Design the support that holds a 15 inch touch panel at a slope on a flat aluminium tray. The panel weighs 4 kg, measures 330 × 260 mm, and has four M4 threads in the VESA 100 pattern. The centre of that pattern, on the panel's back, lies 75 mm above the tray, and the panel slopes 32° from the tray, down toward the user. The tray hangs from an arm that comes in from behind: the arm's end stands on the tray 95 mm behind the pattern's centre, 44 mm wide and 83 mm high. The stand must stay hidden behind the panel, and its bolts are put in from underneath with a spanner. It is touched all day and wiped with disinfectant. One goes on each of 100 machines a year.

At 40 N the load is small; what matters is that the panel doesn't shake when touched. A channel does this in one piece: a top 300 mm wide and 210 mm deep, with a leg folded down at each side. It is 2 mm sheet, laser-cut and bent twice. 5052 bends without cracking and welds to the aluminium tray.

The legs are cut to the 32° slope, so they set the angle without a jig. They grow from 26 mm at the low edge to 113 mm, and stand on the tray over about 165 mm. Behind that they rise again to 14 mm at the high edge, where they would only overhang.

The channel is open at front and back. From the back a hand and a spanner reach the four bolts, and the arm's end comes in under the top with 35 mm to spare. At the front the panel's low edge leaves less than 15 mm over the tray, too little for a hand. The bolts' holes are 4.5 mm on a 100 mm square. At 300 mm the stand is 15 mm narrower than the panel on each side.

The model, in CadQuery:

```python
"""Screen stand. Drawn with the screen lying flat: the origin is the centre of the VESA pattern on its back, and the low edge is toward -y. The two legs are cut to the tray, which slopes in this view."""

import math
import cadquery as cq

CLEAR = {3: 3.4, 4: 4.5, 5: 5.5, 6: 6.6, 8: 9, 10: 11, 12: 13.5}
EDGE_BREAK = 0.2
SKIN = 2
TRAY_Z = (793, 883)
SCREEN_TILT = 32
SCREEN_AT = (-95, 958)
VESA = 100


def bent_block(width, height, radius):
    """A block standing on z = -200, with its two long top edges rounded."""
    return (
        cq.Workplane("XY", origin=(0, -100, -200))
        .box(width, 210, height, centered=(True, False, False))
        .edges("|Y and >Z")
        .fillet(radius)
    )


slope = math.radians(SCREEN_TILT)
leg = lambda y: (TRAY_Z[1] - SCREEN_AT[1] - y * math.sin(slope)) / math.cos(slope)

side = (
    cq.Workplane("YZ")
    .polyline([(-100, 1), (-100, leg(-100)), (40, leg(40)), (110, -14), (110, 1)])
    .close()
    .extrude(151, both=True)
)
stand = (
    bent_block(300, 200, 5)
    .cut(bent_block(300 - 2 * SKIN, 200 - SKIN, 5 - SKIN))
    .intersect(side)
)

# Chamfer the cut edges on both sides of the sheet, round its bends too. Round holes stay square.
stand = (
    stand.edges("not |Y")
    .filter(lambda e: e.Length() > SKIN + 0.1)
    .chamfer(EDGE_BREAK)
)

# VESA 100
vesa_holes = (
    cq.Workplane("XY")
    .rarray(VESA, VESA, 2, 2)
    .circle(CLEAR[4] / 2)
    .extrude(-SKIN)
)
result = stand.cut(vesa_holes)
```
